For a chess set with an Indian court we need a European gentleman of the 1800s in town dress, who plays as a bishop. His plinth offers a flat of 20 mm diameter and, at its centre, a hole 5 mm across and 7 mm deep. Keep him below 70 mm above that flat and inside a square of 34.5 mm. The sideways load is 5 N on the hat while the plinth is held. Yearly need: 40, each painted by hand.

The top hat identifies him at once, so the rest can stay plain: a coat to mid-thigh, the right hand on the hip and the left arm folded behind the back. The hat's crown ends 60 mm above the plinth. Its brim is 9.2 mm across and 0.8 mm thick, and stands out less than 2 mm from the hat, so it isn't easily snapped.

I print him upright in resin, as 40 a year don't justify a mould. He has a 20 mm round base and a 4.5 mm peg, 6 mm long, for glue.

His weak place is the ankles, each 3.8 mm thick. With 5 N on the hat, 54 mm above them, they see about 25 MPa; I count on 45 for the resin. A hard knock while the plinth is held would break them. Thicker ankles would look like posts at this scale, so I accept that. Standing loose, he topples first.

CAD program (FreeCAD, mm):

```python
"""Gentleman."""

from math import cos, pi, sin
import FreeCAD as App
import Part
from FreeCAD import Vector

GAP = 0.5
GROUND_R = 10
GROUND_T = 2.5
PEG_D = 5
PEG_L = 6
BELT_T = 0.4
FOLD = 0.09


def turned(profile):
    """The solid of revolution of an (r, z) profile, closed flat to the axis at both ends."""
    points = [(0, profile[0][1]), *profile, (0, profile[-1][1]), (0, profile[0][1])]
    outline = Part.makePolygon([Vector(r, 0, z) for r, z in points])
    return Part.Face(outline).revolve(Vector(0, 0, 0), Vector(0, 0, 1), 360)


def ground():
    return turned([((PEG_D - GAP) / 2, -PEG_L), ((PEG_D - GAP) / 2, 0), (GROUND_R, 0), (GROUND_R, 1.5), (GROUND_R - 1.5, GROUND_T)])


def spline(points, periodic=False):
    """A smooth edge through evenly paced points."""
    curve = Part.BSplineCurve()
    curve.interpolate(Points=points, PeriodicFlag=periodic, Parameters=[float(k) for k in range(len(points) + int(periodic))])
    return curve.toShape()


def section(wide, deep, folds):
    """An oval, smooth or gathered into folds."""
    count = 2 * (folds or 4)
    rim = [Vector(wide * cos(2 * pi * k / count), deep * sin(2 * pi * k / count), 0) * (1 - FOLD * (folds and k % 2)) for k in range(count)]
    if folds:
        return Part.Wire([spline([rim[k - 1], rim[k], rim[k + 1]]) for k in range(0, count, 2)])
    return Part.Wire([spline(rim, periodic=True)])


def frame(spot, across, way):
    """The placement at spot with its x along across and its z along way."""
    return App.Placement(spot, App.Rotation(across, way.cross(across), way, "ZXY"))


def carved(*rows, folds=0):
    """A flowing body through sections (x, y, z, half width, half depth) that stand square to its line; one size makes a section round."""
    spots, across = [Vector(*row[:3]) for row in rows], Vector(1, 0, 0)
    runs = [(b - a).normalize() for a, b in zip(spots, spots[1:])]
    sections = []
    for row, spot, before, after in zip(rows, spots, runs[:1] + runs, runs + runs[-1:]):
        way = (before + after).normalize()
        across = across - way * across.dot(way)
        wire = section(row[3], row[-1], folds)
        wire.Placement = frame(spot, across, way)
        sections.append(wire)
    return Part.makeLoft(sections, True, False, False, 8)


def mirrored(side, rows):
    return [(side * x, *rest) for x, *rest in rows]


def fused(*parts):
    return parts[0].fuse(list(parts[1:]))


TORSO = [(0, 0.4, 2.4, 1.5), (0, 0.4, 0.8, 4.2, 2.4), (0, 0.3, -1.6, 5.6, 3.2), (0, 0, -5.5, 5.1, 3.7), (0, 0, -10.5, 4.1, 3),
         (0, 0.1, -15, 4.7, 3.3), (0, 0.2, -19, 3.9, 2.6)]
HATS = {"top hat": [(0, 0, 7.8, 3, 3.4), (0, 0, 10, 2.9, 3.1), (0, 0, 13, 3.2, 3.4)]}
UPPER_ARM = [(-0.25, 0.7), (-0.1, 1.8), (0.25, 2.2), (0.65, 2), (1, 1.7), (1.17, 0.7)]  # as (share of the length, radius)
FOREARM = [(-0.2, 0.6), (0, 1.5), (0.35, 1.8), (0.7, 1.6), (1, 1.45)]
ARMS = {"hip": [(9.8, 1.5, -7), (6.2, -0.8, -11.8)], "behind": [(7.4, 2.2, -8), (3, 4.6, -12.2)]}  # elbow and wrist


def head(hat):
    eyes = [Part.makeSphere(0.8, Vector(x, -3.5, 6.6)) for x in (-1.2, 1.2)]
    mouth = Part.makeBox(1.6, 1.4, 0.4, Vector(-0.8, -4, 4.3))
    ear = Part.makeSphere(0.7, Vector(-2.25, 0, 5.9))
    ears = [ear, ear.rotated(Vector(0, 0, 0), Vector(0, 0, 1), 180)]
    return (
        carved((0, -1.7, 2.9, 0.8), (0, -1.1, 3.7, 1.8, 2), (0, -0.4, 5.3, 2.4, 2.9), (0, -0.1, 7.2, 2.5, 3), (0, 0, 8.6, 1.7, 2.1))
        .fuse(carved((0, -2.6, 7.2, 0.3), (0, -3, 6.2, 0.4, 0.6), (0, -3.2, 5.3, 0.6, 0.8)))  # nose
        .cut(eyes)
        .cut(mouth)
        .fuse(ears)
        .fuse(carved((0, 0.5, 0.5, 2.1), (0, 0.3, 3, 1.8), (0, 0.2, 5.6, 1.7)))  # neck
        .fuse(carved(*HATS[hat]))
    )


def arm(side, pose):
    """A sleeve, and a hand with fingers and thumb."""
    shoulder, elbow, wrist = [Vector(*spot) for spot in mirrored(side, [(4.9, 0.3, -1.7), *ARMS[pose]])]
    parts = [carved(*[(*(a + (b - a) * share), r) for share, r in rows])
             for a, b, rows in ((shoulder, elbow, UPPER_ARM), (elbow, wrist, FOREARM))]
    way = wrist - elbow
    cuff = frame(wrist, way.cross(Vector(0, 1, 0)) * side, way)
    fingers = carved((0, 0, -1.5, 0.9), (0, 0, 0.4, 1.05), (0, 0, 1.9, 1.4, 1.1), (0, 0.2, 3.4, 1.1, 0.7), folds=6)
    thumb = carved((0.2 * side, 0, 0.5, 0.5), (1.1 * side, 0.5, 1.5, 0.6), (1.3 * side, 1, 2.6, 0.45))
    for part in (fingers, thumb):
        part.Placement = cuff
    return fused(*parts, fingers, thumb)


def torso():
    """With a waist belt."""
    girth = carved(*[(x, y, z, *[half + BELT_T for half in halves]) for x, y, z, *halves in TORSO])
    belt = Part.makeBox(20, 20, 2.2, Vector(-10, -10, -11.7))
    return carved(*TORSO).fuse(girth.common(belt))


def bust(z, hat, right, left, hem, flare):
    """From the hat to the skirt of the coat, which ends hem below the shoulders."""
    skirt = carved((0, 0, -10.5, 3.6, 2.5), (0, 0, -14.5, 5.6, 4.1), (0, 0, -(14.5 + hem) / 2, 2.9 + flare / 2, 2.2 + 0.4 * flare),
                   (0, 0, -hem, flare, 0.8 * flare))
    return [part.translated(Vector(0, 0, z)) for part in (torso(), skirt, head(hat), arm(-1, right), arm(1, left))]


def boot(x, y, z, turn):
    return (
        carved((0, 2.3, 0.8, 0.8), (0, 1.2, 0.9, 1.7, 1.6), (0, -1.4, 0.8, 1.7, 1.5), (0, -3.7, 0.5, 1.4, 1), (0, -4.7, 0.4, 0.6))
        .rotated(Vector(0, 0, 0), Vector(0, 0, 1), turn)
        .translated(Vector(x, y, z))
    )


def figure(*parts):
    return fused(*parts, ground())


def standing(hat, right, left, hem):
    legs = []
    for side, step in ((-1, 0.6), (1, -0.8)):
        legs.append(carved(*mirrored(side, [(1.8, 0.1, 31, 2.1), (2.3, step / 2 - 0.2, 24, 2.5), (2.8, step - 0.5, 17, 2.15), (3, step + 0.4, 11.5, 2.25),
                                            (3.1, step + 0.4, 6, 1.9), (3.1, step + 0.3, 1.5, 2)])))
        legs.append(boot(side * 3.1, step, GROUND_T, side * 14))
    return bust(47, hat, right, left, hem, 3.4 + hem / 9) + legs


brim = turned([(4.4, 0), (4.6, 0.8)]).translated(Vector(0, 0, 54.6))

result = figure(*standing("top hat", "hip", "behind", 21), brim)
Part.show(result)
```
